A finger rolls this part to focus a pair of opera glasses. It sits on a knurled metal hub, 10.9 mm in diameter and 5.9 mm long, between two metal cheeks of 19.4 mm diameter that stand 6 mm apart, one of them screwed on afterwards. Normal effort is about 2 N at the surface, but a user may push with 30 N when the focus reaches its end. Nothing else comes within 13 mm of the axis. It should look pearly to match the cladding, and 400 are made a year.

Pearl acetate gives the look and turns easily, so the ring is turned and its ribs are then milled with light cuts.

The 11 mm bore leaves 0.05 mm all round for cement, and the knurl gives the cement a key. Pushing with 30 N at a 10.7 mm radius puts 59 N on the bond, and over about 200 mm² that is only 0.3 MPa.

The ring is 6 mm wide, so it is also gripped between the cheeks. Its sides are 19.8 mm across, slightly proud of the metal, and the face swells in a 6 mm arc to 21.4 mm. The finger therefore touches acetate and not the cheeks' edges. Sixty ribs, 0.25 mm deep, give grip without sharp teeth.

CAD program (OpenSCAD, mm):

```openscad
// Wheel rim.

$fn = 96;

FLUTE_D = 1;
WHEEL_D = 21.4;
WHEEL_W = 6;
RIBS = 60;
RIB_DEPTH = 0.25;
CHEEK_D = 19.4;
HUB_D = 11;

half = WHEEL_W / 2;
side = CHEEK_D / 2 + 0.2;
crown = side + WHEEL_W - sqrt(pow(WHEEL_W, 2) - pow(half, 2));

ARC_STEPS = 16;

module piece() {
    // The tread is an arc of radius WHEEL_W that peaks at the crown.
    sweep = asin(half / WHEEL_W);
    tread = [
        for (i = [0 : ARC_STEPS])
            let (a = sweep * (2 * i / ARC_STEPS - 1))
            [crown - WHEEL_W + WHEEL_W * cos(a), WHEEL_W * sin(a)]
    ];
    rotate_extrude($fn = 2 * RIBS)
        polygon(concat([[HUB_D / 2, -half]], tread, [[HUB_D / 2, half]]));
}

// What the cutter takes from a milled edge of diameter WHEEL_D.
module flutes() {
    translate([0, 0, -half])
        linear_extrude(height = WHEEL_W)
            for (i = [0 : RIBS - 1])
                rotate(180 / RIBS + i * 360 / RIBS)
                    translate([(WHEEL_D + FLUTE_D) / 2 - RIB_DEPTH, 0])
                        circle(d = FLUTE_D, $fn = 48);
}

difference() {
    piece();
    flutes();
}
```
